In a robot vacuum this housing surrounds the floor roller, leads its dirt to a duct and floats with it, 6° up and 1° down, about bearings of 4.25 mm bore at x 60, y ±52, z 18 (datum on the floor under the robot's centre, x forward, y left). The roller is 38.4 mm across, on an axis at x 10, z 19.2 from y −81 to 72.5, with 12 mm ends, and must come out downward; its gearbox, with up to 0.2 N m, is screwed on at y 75.5 by screws at (x 23.2, z 43) and (36.7, 14). A soft duct of 38.8 × 18.8 mm bore stretches over the outlet, centred at z 29, x −18 to −14, and a guard clips on from below at y ±58, catching at z 16. Its lower part hangs in an opening from x −18.5 to 43.6, y ±90.6, in a floor whose top is at z 10.5; 60,000 a year.

The trough's sides and roof lie 20.5 mm from the roller's axis. The 1.3 mm gap there keeps the air fast without touching the bristles. With 2 mm walls in moulded ABS the housing stays light, so the roller can follow a rug.

Each end wall has a notch, 12.3 mm wide and open at the bottom, through which the roller's ends come out.

Two arms, 3.2 mm thick, reach forward to moulded 4 mm trunnions. Their heels meet the robot's floor after 1° of drop, so the lower stop needs no extra piece.

The outlet is 36 × 16 mm inside and 39.6 × 19.6 mm outside. That stretches the duct by 0.8 mm, so it grips and seals. Ledges at y ±58, with their tops at z 16, take the guard's clips, and two lugs take the gearbox screws.

Outlet and end walls face three ways, so the tool has a slide for each; all else opens upward or downward.

The model, in CadQuery:

```python
"""Roller housing."""

from math import cos, radians, sin
import cadquery as cq

DRAFT = 0.6
WALL = 2.5
SMALL_PILOT = 1.75
THIN_COVE = 1
BELLY_Z = 8
FLOOR_Z = BELLY_Z + WALL
CASE_WALL = 2
ROLLER_X = 10
ROLLER_Z = 19.2
TROUGH_R = 22.5
TROUGH_Y, TROUGH_Z = (-88, 75.5), 6
OPENING_X = (-18.5, 43.6)
BOX_DEPTH, BOX_RISE = 9, 25  # inside depth of the two-stage gearcases; the roller motor lies 25 degrees up
ROLLER_EARS = [(22, 16), (22, -16)]
TRUNNION = 4
TRUNNION_X = 60
TRUNNION_Z = 18
ROLLER_ARM_Y = 47
CAP_SCREW = (70, 52)
LATCH_Y, LATCH_Z = 58, 16
OUTLET = (36, 16)
OUTLET_Z = 29


def rise(x0, x1, y0, y1, start, end, draft=DRAFT):
    """A drafted extrusion: a wall or boss from its root to its tip."""
    return (
        cq.Workplane("XY", origin=((x0 + x1) / 2, (y0 + y1) / 2, start))
        .rect(abs(x1 - x0), abs(y1 - y0))
        .extrude(end - start, taper=draft)
    )


SIDES = (1, -1)
ROLLER_BOX = cq.Plane(
    origin=(ROLLER_X, TROUGH_Y[1] + BOX_DEPTH + CASE_WALL, ROLLER_Z),
    xDir=(cos(radians(BOX_RISE)), 0, sin(radians(BOX_RISE))),
    normal=(0, -1, 0),
)


def spot(place, x, y):
    """Where a point of a module lies in the product."""
    return tuple(round(v, 3) for v in place.toWorldCoords((x, y, 0)).toTuple())


TROUGH_SCREWS = [spot(ROLLER_BOX, *ear)[::2] for ear in ROLLER_EARS]


def trough(r, bottom, y0, y1):
    lean = (ROLLER_Z - bottom) * 0.02
    return (
        cq.Workplane("XZ", origin=(0, y1 + 1, 0))
        .polyline([
            (ROLLER_X - r - lean, bottom),
            (ROLLER_X + r + lean, bottom),
            (ROLLER_X + r - 0.02 * r, ROLLER_Z + r),
            (ROLLER_X - r + 0.02 * r, ROLLER_Z + r),
        ])
        .close()
        .extrude(y1 - y0 + 2)
        .edges("|Y and >Z")
        .fillet(r - 2)
        .intersect(rise(-30, 50, y0, y1, bottom, 50))
    )


def outlet(width, height, r, end, draft=0):
    section = cq.Sketch().rect(width, height).vertices().fillet(r)
    return (
        cq.Workplane("YZ", origin=(-18, 0, OUTLET_Z))
        .placeSketch(section)
        .extrude(end + 18, taper=draft)
    )


(y0, y1), skirt = TROUGH_Y, TROUGH_R + 0.25
room = (
    trough(TROUGH_R - 2, TROUGH_Z - 1, y0 + 2, y1 - 2)
    .faces("<Y or >Y")
    .edges("not <Z")
    .fillet(THIN_COVE)
)

housing = (
    trough(TROUGH_R, TROUGH_Z, y0, y1)
    .union(outlet(OUTLET[0] + 3.6, OUTLET[1] + 3.6, 4.8, ROLLER_X - 5))
    .edges(cq.selectors.BoxSelector((-16, -25, 17), (4, 25, 41), boundingbox=True))
    .fillet(THIN_COVE)
)

# Arms with trunnions; their heels are the lower stop of the float
for side in SIDES:
    arm = rise(
        ROLLER_X + 20, TRUNNION_X + 8,
        side * (ROLLER_ARM_Y - 1.6), side * (ROLLER_ARM_Y + 1.6),
        FLOOR_Z + 0.29, TRUNNION_Z + 4.5,
    )
    heel = rise(
        OPENING_X[1] + 4.4, TRUNNION_X + 9,
        side * (ROLLER_ARM_Y - 2), side * (ROLLER_ARM_Y + 2),
        FLOOR_Z, FLOOR_Z + 1.4, draft=0,
    )
    trunnion = (
        cq.Workplane("XZ", origin=(TRUNNION_X, side * ROLLER_ARM_Y, TRUNNION_Z))
        .circle(TRUNNION / 2)
        .extrude(-side * (CAP_SCREW[1] + 2.5 - ROLLER_ARM_Y if CAP_SCREW[1] > 60 else 72.5 - ROLLER_ARM_Y))
    ) if False else (
        cq.Workplane("XZ", origin=(TRUNNION_X, side * ROLLER_ARM_Y, TRUNNION_Z))
        .circle(TRUNNION / 2)
        .extrude(-side * (CAP_SCREW[1] + 2.5 - ROLLER_ARM_Y))
    )
    housing = (
        housing.union(arm)
        .edges(cq.selectors.BoxSelector(
            (ROLLER_X + 22, side * (ROLLER_ARM_Y - 2), 12),
            (ROLLER_X + 23, side * (ROLLER_ARM_Y + 2), 20),
        ))
        .fillet(THIN_COVE)
        .cut(heel)
        .union(trunnion)
    )

# Ledges for the guard's latches, and lugs for the gearcase
for side in SIDES:
    housing = housing.union(rise(
        ROLLER_X - skirt - 1, ROLLER_X + skirt + 1,
        side * LATCH_Y - 4.5, side * LATCH_Y + 4.5,
        TROUGH_Z, LATCH_Z,
    ))
for (x, z), root in zip(TROUGH_SCREWS, (TROUGH_Z + 24, ROLLER_Z - 9)):
    housing = housing.union(
        rise(x - (2.3 if z > ROLLER_Z else 5), x + 2.3, y1 - 8, y1 + 0.3, root, z + 2.3)
    )
housing = (
    housing.cut(rise(-30, 50, y1, y1 + 2, 0, 50, draft=0))
    .cut(room)
    .cut(outlet(*OUTLET, 3, ROLLER_X - 12, DRAFT))
    .cut(
        cq.Workplane("XZ", origin=(0, y1, 0))
        .pushPoints(TROUGH_SCREWS)
        .circle(SMALL_PILOT / 2)
        .extrude(7.5)
    )
)

# The roller's ends come up into these notches
notch = (
    cq.Workplane("XZ", origin=(0, y1 + 1, 0))
    .moveTo(ROLLER_X - 6.4, TROUGH_Z - 1)
    .lineTo(ROLLER_X + 6.4, TROUGH_Z - 1)
    .lineTo(ROLLER_X + 6.15, ROLLER_Z)
    .threePointArc((ROLLER_X, ROLLER_Z + 6.15), (ROLLER_X - 6.15, ROLLER_Z))
    .close()
    .extrude(y1 - y0 + 2)
)

result = housing.cut(notch)
```
